- Carries one side of a cleaning robot's steel rear guard from the chassis. Datum: the axis of the guard's bolt, which runs across the machine.
- Above: the chassis floor plate, steel, with its underside 98 mm above the datum.
- Inboard: the guard's upright cleat, 5 mm thick and 60 mm long, with an 11 mm hole on the datum. Its outer face is the mating face.
- Below: the guard's horizontal ledge, with its top 17 mm under the datum. It must not be touched.
- Outboard: a plastic cover, 11 mm from the mating face. Its lower edge is 38 mm above the datum, so the bolt's head lies below it.
- Loads at the bolt when the robot drives or turns against a rack: 700 N along the machine or 550 N across it.
- Wet floors, detergent. The guard comes off for service.
- 120 a year.

The load has to travel 98 mm from the bolt up to the floor plate in a space 11 mm deep, so a flat hanging plate is enough. I laser-cut it from 5 mm S235, weld its top edge under the floor plate and powder-coat it with the frame.

Sideways load decides the width. At the weld, 550 N × 98 mm on a section 104 × 5 mm gives 124 MPa, against a yield of 235. Lengthwise, 700 N gives only 8 MPa. The plate narrows to 80 mm at the foot, where the moment is small, and the two lower corners are rounded to 5 mm. It ends 15 mm below the bolt, which leaves 2 mm over the ledge.

The bolt hole is 11 mm, a clearance hole for M10. It is the plate's only hole: the cleat reaches only 30 mm either side, so screws farther out would have nothing to hold.

The model, in CadQuery:

```python
"""Guard bracket, drawn flat. The origin is on the bolt's axis; x runs along the machine, and y points up."""

import cadquery as cq

PLATE = 5
CLEAR = {3: 3.4, 4: 4.5, 5: 5.5, 6: 6.6, 8: 9, 10: 11}
BEAM, FRAME_LOW = (30, 80, 2), 195
FLOOR_LOW = FRAME_LOW + BEAM[1]
GUARD_TOP = 160
BRACKET_BOLT = (48, 177)


def both(half):
    """A symmetric outline from its +x half."""
    return [*half, *[(-x, y) for x, y in reversed(half)]]


z = BRACKET_BOLT[1]
result = (
    cq.Workplane("XY")
    .polyline(both([(40, GUARD_TOP + 2 - z), (52, 35), (52, FLOOR_LOW - z)]))
    .close()
    .extrude(PLATE)
    .edges("|Z")
    .edges("<Y")
    .fillet(5)
    .faces(">Z")
    .workplane(origin=(0, 0, 0))
    .hole(CLEAR[10])
)
```
